- Lower half of a suction fan's housing in a window robot. It collects air from the impeller and sends it to two outlets, at +y and -y.
- Datum: fan axis; z from the glass. A lid closes it at z = 60 and carries the motor.
- Impeller: 72 mm across, 25,000 rpm. Its inlet ring is 26.4 mm across and reaches down to z = 44.3.
- Inlet below: a 32.4 mm hole in a chamber top at z = 41.7, with a soft gasket 43 mm across and 4 mm thick.
- Outlets: openings 40 mm wide in the shell, from y = 78 to 90, whose surrounding floor has its underside at z = 57. Drips must not fall through them.
- Supports: four posts with tops at z = 42.5, at (42, 46), (50, -20) and their opposites. Each has a rubber grommet with a 7 mm neck for a 2 mm wall.
- A battery stands at x = -60.
- 5 kPa, damp air; 20,000 a year.

Two outlets on opposite sides call for a double scroll. Each half is an arc of 46 mm radius with its centre moved 7 mm, so the gap round the impeller grows from about 3.5 to 16.5 mm toward its duct. The ducts are 35 mm wide, and their floors ramp up to the outlets.

Glass-filled PBT keeps the inlet true, which matters because the hole clears the impeller's ring by only 0.6 mm. Walls are 2 mm, injection moulded, with 0.6° of draft in the scroll.

- A spigot dips into the chamber's hole with 0.5 mm of play, so the housing can move on its rubber. The gasket is squeezed from 4 to 2.8 mm round it.
- Four ears have side slots 6.2 mm wide, and the grommets snap in from outside.
- Four bosses take the lid's screws.
- Each duct ends in a tray 45 mm wide, just under the shell's floor. It closes the opening against drips.

The widest ear ends at x = -56.3, clear of the battery.

The part in CadQuery (millimetres):

```python
"""Fan bowl."""

import math
import cadquery as cq

SIDE = 240
HEIGHT = 105
THIN_WALL = 2
DRAFT = 1
FINE_DRAFT = 0.6
VENT_Y = 90
PILOT = 2.35
BOSS = 6.2
GRIP = 3  # the depth at which a drafted pilot hole has its size
TRUNK_HOLE = 32.4
TRUNK_Z = 41.7
BOWL_Z, FAN_JOINT_Z = 44.5, 60
SCROLL_R, SCROLL_OFFSET, DUCT_W, DUCT_END = 46, 7, 35, 77
RAMP_Y, RAMP_Z = (51, 61), 55
TRAY_W, TRAY_L, TRAY_T, TRAY_END = 45, 19, 1.5, VENT_Y + 3
FAN_SCREWS, FAN_MOUNTS = [(50, 23), (27, -39)], [(42, 46), (50, -20)]
GROMMET_NECK = 7
EYE_D = 24
BLADE_T = 1.2
EYE_GAP = 0.6


def tan(angle):
    return math.tan(math.radians(angle))


def opposed(points):
    return [(s * x, s * y) for s in (1, -1) for x, y in points]


def peg(d, root, tip, angle=FINE_DRAFT, at=(0, 0)):
    """A round boss or core pin, d across at its tip and wider toward its root."""
    base, way = cq.Vector(*at, root), cq.Vector(0, 0, math.copysign(1, tip - root))
    length = abs(tip - root)
    if not angle:
        return cq.Solid.makeCylinder(d / 2, length, base, way)
    return cq.Solid.makeCone(d / 2 + length * tan(angle), d / 2, length, base, way)


def pilot(mouth, floor, at, d=PILOT, grip=GRIP):
    """The hole for a thread-forming screw, with its lead-in."""
    way = math.copysign(1, floor - mouth)
    tip = d - 2 * (abs(floor - mouth) - grip) * tan(FINE_DRAFT)
    return cq.Workplane(obj=peg(tip, mouth, floor, at=at)).union(peg(d, mouth, mouth + way * 0.4, 45, at))


def toward(a, b, z):
    """A level workplane at a, with its x axis toward b."""
    return cq.Workplane(cq.Plane((*a, z), (b[0] - a[0], b[1] - a[1], 0), (0, 0, 1)))


def rib(a, b, root, tip, t):
    """An upright rib from a to b."""
    return toward(a, b, root).rect(math.dist(a, b), t, centered=(False, True)).extrude(tip - root, taper=FINE_DRAFT)


def scroll(grow, root, tip, end=DUCT_END):
    """Two half scrolls, each opening into one duct; they narrow by the draft from root to tip."""
    way, length = math.copysign(1, tip - root), abs(tip - root)
    duct = (
        cq.Workplane(cq.Plane((0, 0, root), (1, 0, 0), (0, 0, way)))
        .rect(DUCT_W + 2 * grow, 2 * end)
        .extrude(length, taper=FINE_DRAFT)
    )
    tip_d = 2 * (SCROLL_R + grow - length * tan(FINE_DRAFT))
    half = cq.Workplane(obj=peg(tip_d, root, tip, at=(0, SCROLL_OFFSET))).intersect(
        cq.Workplane().box(SIDE, SIDE, SIDE, centered=(False, True, True))
    )
    return duct.union(half).union(half.rotate((0, 0, 0), (0, 0, 1), 180))


def ramps(lift):
    """All that lies above the bowl's underside, raised by lift."""
    back = lift * 0.4
    side = [(RAMP_Y[0] - back, BOWL_Z + lift), (RAMP_Y[1] - back, RAMP_Z + lift), (SIDE / 2, RAMP_Z + lift), (SIDE / 2, HEIGHT)]
    points = side + [(-y, z) for y, z in reversed(side)]
    return cq.Workplane("YZ").polyline(points).close().extrude(SIDE / 2, both=True)


def scroll_wall_at(point):
    """The place in the scroll's wall that is nearest to a boss."""
    centre = cq.Vector(0, math.copysign(SCROLL_OFFSET, point[0]))
    on_wall = centre + (cq.Vector(*point) - centre).normalized() * (SCROLL_R + THIN_WALL / 2)
    return on_wall.x, on_wall.y


def ear(point, root, width):
    length = math.dist(point, root)
    return (
        toward(point, root, BOWL_Z)
        .moveTo(0, -width / 2)
        .lineTo(length, -width / 2)
        .lineTo(length, width / 2)
        .lineTo(0, width / 2)
        .threePointArc((-width / 2, 0), (0, -width / 2))
        .close()
        .extrude(THIN_WALL)
    )


def make_fan_bowl():
    floor, inlet = BOWL_Z + THIN_WALL, EYE_D + 2 * BLADE_T + 2 * EYE_GAP
    room = scroll(0, FAN_JOINT_Z, floor, DUCT_END + 2).intersect(ramps(THIN_WALL))
    bowl = scroll(THIN_WALL, BOWL_Z, FAN_JOINT_Z).intersect(ramps(0))
    for point in opposed(FAN_SCREWS):
        root = scroll_wall_at(point)
        bowl = (
            bowl.union(ear(point, root, BOSS + 1.5))
            .union(peg(BOSS, floor, FAN_JOINT_Z, at=point))
            .union(rib(point, root, floor, FAN_JOINT_Z - 2, 1.8))
        )
    for point in opposed(FAN_MOUNTS):
        root = scroll_wall_at(point)
        away = [2 * p - r for p, r in zip(point, root)]
        bowl = (
            bowl.union(ear(point, root, GROMMET_NECK + 5.6))
            .cut(peg(GROMMET_NECK, BOWL_Z, floor, 0, point))
            .cut(ear(point, away, GROMMET_NECK - 0.8))
        )
    bowl = bowl.cut(room)
    # Each duct ends 1 mm short of the shell's opening; its tray closes that opening from below, so that damp air and drips stay outside
    tray = (
        cq.Workplane("XY", origin=(0, TRAY_END - TRAY_L / 2, RAMP_Z))
        .box(TRAY_W, TRAY_L, TRAY_T, centered=(True, True, False))
        .edges("|Z")
        .fillet(1)
    )
    bowl = bowl.union(tray).union(tray.rotate((0, 0, 0), (0, 0, 1), 180))
    bowl = bowl.union(peg(TRUNK_HOLE - 1, BOWL_Z, TRUNK_Z - THIN_WALL, DRAFT))
    bowl = bowl.cut(peg(inlet, floor, TRUNK_Z - THIN_WALL))
    for point in opposed(FAN_SCREWS):
        bowl = bowl.cut(pilot(FAN_JOINT_Z, floor, point))
    return bowl


result = make_fan_bowl()
```
